- A steel post beside the operator's seat carries the control console. This piece closes its open top.
- The post is a round tube, 69.85 mm outside and 60.3 mm inside, cut square.
- Rain and washing water must stay out of the tube for good.
- It carries no working load, but people will knock against it and take hold of it.
- Nothing stands above the post, so height is free.
- 40 a year, so no tooling.

A closed tube can't rust from inside, so the cap is welded on all round instead of being plugged with plastic. At this volume I turn it from S235 bar in one piece.

A spigot 10 mm long and 59.8 mm across drops into the tube with half a millimetre of play. It centres the cap while it is tacked, and its tapered tip finds the bore. The head above is 62 mm across. That covers the bore but leaves a ring almost 4 mm wide on the tube's end face, and the weld lies on it without standing out past the post.

The head is 42 mm high with its top edge bevelled, so water runs off and a hand meets no sharp corner. The cap ends at the head's flat top, 42 mm above the tube. Height is free, but nothing is fixed to the cap, so a stub on top would serve no need: one of 24 mm diameter, 55 mm high, would be a steel peg that anyone who stumbles against the post can fall on.

The part in CadQuery (millimetres):

```python
"""Post cap."""

import cadquery as cq

PLATE_5 = 4.76
POST_D = 69.85
POST_WALL = PLATE_5
POST_CAP_H = 42

# outside of the turned piece as (diameter, z), with z rising
POST_CAP_PROFILE = [
    (POST_D - 2 * POST_WALL - 2, -10),
    (POST_D - 2 * POST_WALL - 0.5, -9),
    (POST_D - 2 * POST_WALL - 0.5, 0),
    (62, 0),
    (62, POST_CAP_H - 3),
    (56, POST_CAP_H),
]

result = (
    cq.Workplane("XZ")
    .moveTo(0, -10)
    .polyline([(d / 2, z) for d, z in POST_CAP_PROFILE], includeCurrent=True)
    .lineTo(0, POST_CAP_H)
    .close()
    .revolve(360, (0, 0, 0), (0, 1, 0))
)
```
